Four a year, please: orange feet for the smaller penguin on an indoor show robot. This penguin is fixed by its back, so its feet hang free and carry nothing but a knock from a hand.

The datum is the middle of the body's flat underside, which is 56 mm across. The body rounds out to 92 mm across at 10 mm higher up, and the toes should show beyond that from the front. The underside is a shell 1.2 mm thick. It has a 6.3 mm hole for each foot, 14 mm to either side and 5 mm forward. The feet point 38° outward. While they are fitted, the body is open in front and a hand tool reaches the holes from inside.

One shape serves both sides: the foot is symmetrical, and the 38° comes from how it is turned when it is fitted. It is sintered in PA12 and painted.

A 6 mm peg, 5 mm tall with a small chamfer, passes through the shell and stands almost 4 mm proud inside, where glue can be put round it. The heel is a 7 mm radius about the peg, and gives the glue joint a flat shoulder against the body.

From there the foot widens to 22 mm and ends in three round toes, about 42 mm from the peg. Turned outward, they reach some 55 mm from the body's middle, past the 46 mm of the rounding above.

The sole is 10 mm thick. The instep slopes down from mid-foot to about half that at the toes. The piece is solid, so no powder is trapped.

The model, in build123d:

```python
"""Small foot, drawn before its 38° turn, with the toes toward -Y.

The origin is on the peg's axis, where the foot meets the body's underside: 14 mm to the side and 5 mm forward of the datum.
"""

from build123d import *

UP = (Align.CENTER, Align.CENTER, Align.MIN)
PIN_D = 6
SMALL = dict(
    at=(-80, -236, 228), turn=(0, 0, -8),
    rows=[(0, 56, 56), (10, 92, 92), (30, 123, 123), (62, 140, 140), (94, 135, 135), (120, 109, 109), (140, 68, 68)],
    rim=[(-18, 146), (-40, 112), (-50, 70), (-45, 32), (-36, 1)], window=(56, 70, 70),
    head_r=40, head_z=176, band_r=39, band_h=13,
    foot=(22, 41, 10), foot_at=(14, -5), foot_splay=38,
    beak=[(32, 2, 32, 26), (42, 1, 29, 22), (51, 0, 20, 14), (58, -1, 10, 7), (60, -1, 4, 3)],
    eye=(32, 19))
bird = SMALL

width, length, thick = bird["foot"]
toe = width / 6
with BuildPart() as sole:
    with BuildSketch() as plan:
        Circle(PIN_D + 1)
        Polygon((-PIN_D - 1, 0), (-width / 2, toe - length), (width / 2, toe - length), (PIN_D + 1, 0), align=None)
        with Locations((0, toe - length)):
            with GridLocations(1.8 * toe, 0, 3, 1):
                Circle(1.2 * toe)
    extrude(amount=-thick)
    with BuildSketch(Plane.YZ):  # the instep falls to the toes
        Polygon((-length / 2, 0), (-length - 2, 0), (-length - 2, -thick / 2), align=None)
    extrude(amount=width, both=True, mode=Mode.SUBTRACT)
    Cylinder(PIN_D / 2, 5, align=UP)
    chamfer(sole.edges().sort_by(Axis.Z)[-1], 0.5)

result = sole.part
```
